This is the visible front of a robot's screen head. Datum: the centre of the glass face; x across, y up the screen, depth backward. The screen leans back 30 degrees.

- Display: glass 166 x 246 x 2 mm, flush; panel behind it 143 x 229 x 5.5.
- Rear cover: closes the head at depth 52, tilted 4 degrees so that the top is deeper. It is 181 wide, from y -141.5 to 161. Its four screw tubes end at depth 25, at x ±78, y ±95, for 2.9 mm tapping screws.
- Floor camera: 62 mm wide, lenses at depth 19, looks out downward at y -127.
- Ceiling camera: 18 mm barrel at y 147.5, depth 26, looks vertically up.
- Guests hold cards to the side on their left as they face the screen; mark the place.

People push on the glass with 200 N. Painted to match the body. 1,000 a year.

An open box with cameras on two faces and a visible surface calls for a moulding: ABS, painted, drawn front to back. The outside grows from 171 mm at the glass to 181 at the rear, so the sides release by themselves. Toward the rear the lower corners have smaller radii than the upper ones for the same reason.

The glass lies in a seat 2 mm deep with 1.1 mm of play, on a floor of 2.5 mm. A window of 145 x 231 lets the panel through and leaves a land of 10.5 mm at the sides and 7.5 at top and bottom. The adhesive and the push on the glass both go there.

The floor camera's slot, 68 x 9 mm with a scooped mouth, and the shallow pad for cards lie across the draw, so they need slides. Slot and mouth are centred at depth 19, level with the lenses: 2 mm further forward, the slot's rear edge would narrow their view. The ceiling camera's axis leans against the draw too. A raised boss gives it a level face, and its hole is drilled in a jig. Four bosses with tapered pilot holes meet the cover's tubes.

The part in CadQuery (millimetres):

```python
"""Head shell."""

import cadquery as cq

SIDES = (-1, 1)  # left, right
DRAFT = 1
LEAN = 30
WEDGE = 4
HEAD_DEPTH = 52
HEAD_WALL = 2.5
HEAD_ROWS = [(0, 171, -125.5, 125.5, 9), (12, 175, -135.5, 137.5, 15), (30, 178.5, -140, 150.5, 24), (HEAD_DEPTH, 181, -141.5, 161, 32)]  # depth, width, foot, top, corner
FOOT_CORNERS = (9, 15, 20, 23)  # tighter than the upper corners so that the shell draws
GLASS = (166, 246, 2)
GLASS_ROOM = 1.1
LCD = (143, 229, 5.5)
EYE_AT, EYE_D = (0, 147.5, -26), 18
HEAD_SCREWS = [(a * 78, b * 95) for a in SIDES for b in SIDES]
HEAD_JOINT, HEAD_CAMERA = 25, (-117, 28)


def span(xs, ys):
    points = [(xs[0], ys[0]), (xs[1], ys[0]), (xs[1], ys[1]), (xs[0], ys[1])]
    return cq.Face.makeFromWires(cq.Wire.makePolygon([cq.Vector(*p) for p in points], close=True))


def head_outline(row, inset=0, foot_inset=0, top_inset=0):
    _, width, foot, top, radius = HEAD_ROWS[row]
    low, high = foot + foot_inset, top - top_inset
    face = span((inset - width / 2, width / 2 - inset), (low, high))
    face = face.fillet2D(FOOT_CORNERS[row] - inset, [v for v in face.Vertices() if abs(v.Center().y - low) < 1e-4])
    face = face.fillet2D(radius - inset, [v for v in face.Vertices() if abs(v.Center().y - high) < 1e-4])
    return face.outerWire()


def head_body(wall=0):
    """The head's outside, flaring from the screen to the back; with wall, the room in it."""
    sections = []
    for row, (depth, *_) in enumerate(HEAD_ROWS):
        thick = wall * (1.5 - 0.5 * depth / HEAD_DEPTH)
        past = 0.5 * bool(wall) * (depth == HEAD_DEPTH)
        place = cq.Location((0, 0, -depth - past), (1, 0, 0), -WEDGE * depth / HEAD_DEPTH)
        sections.append(head_outline(row, wall, thick, 1.2 * wall).moved(place))
    return cq.Workplane(obj=cq.Solid.makeLoft(sections))


EYE = cq.Plane.XY(EYE_AT).rotated((-90 + LEAN, 0, 0))  # level, on top of the head


def head_bosses():
    boss = cq.Solid.makeCone(3, 3.35, HEAD_JOINT - GLASS[2] - 1).cut(cq.Solid.makeCone(1.2, 1.02, 20))
    return (
        cq.Workplane(origin=(0, 0, -HEAD_JOINT))
        .pushPoints(HEAD_SCREWS)
        .eachpoint(lambda loc: boss.moved(loc), True)
    )


def head_slot():
    """The slot under the screen, for the camera that watches the floor, and its scooped mouth."""
    slot = cq.Workplane()
    for start, length, flare, size in ((126, 10, DRAFT, (68, 9)), (135, 60, 35, (67.6, 8.6))):
        slot = slot.add(
            cq.Workplane("XZ", origin=(0, -start, 9 - HEAD_CAMERA[1]))  # level with the lenses, 9 mm in front of the camera's foot
            .slot2D(*size)
            .extrude(length, taper=-flare)
        )
    return slot.combine()


def reader_pad():
    """The shallow pad that marks the card reader, on the left as one faces the screen."""
    return (
        cq.Workplane(cq.Plane.XY((-88.5, 20, -29)).rotated((0, -85.5, 0)))
        .placeSketch(cq.Sketch().rect(24, 66).vertices().fillet(6).reset())
        .extrude(50, taper=-3)
    )


def eye_boss():
    return (
        cq.Workplane(EYE)
        .workplane(offset=-4.4)
        .circle(24)
        .workplane(offset=4.4 + 0.8)
        .ellipse(20, 14)  # narrower from front to back so that the shell draws
        .loft()
    )


def recess(width, height, depth, radius):
    return (
        cq.Workplane(origin=(0, 0, -depth))
        .box(width, height, depth, centered=(True, True, False))
        .edges("|Z")
        .fillet(radius)
    )


def head_moulding():
    front = cq.Workplane(origin=(0, 0, -GLASS[2] - HEAD_WALL)).box(400, 400, 20, centered=(True, True, False))
    return (
        head_body()
        .union(eye_boss())
        .cut(head_body(HEAD_WALL).cut(front))
        .union(head_bosses())
        .cut(recess(GLASS[0] + 2 * GLASS_ROOM, GLASS[1] + 2 * GLASS_ROOM, GLASS[2], 7.5))
        .cut(recess(LCD[0] + 2, LCD[1] + 2, 6, 2))
        .cut(head_slot())
        .cut(reader_pad())
    )


result = head_moulding().cut(cq.Workplane(EYE).circle(EYE_D / 2).extrude(8, both=True))
```
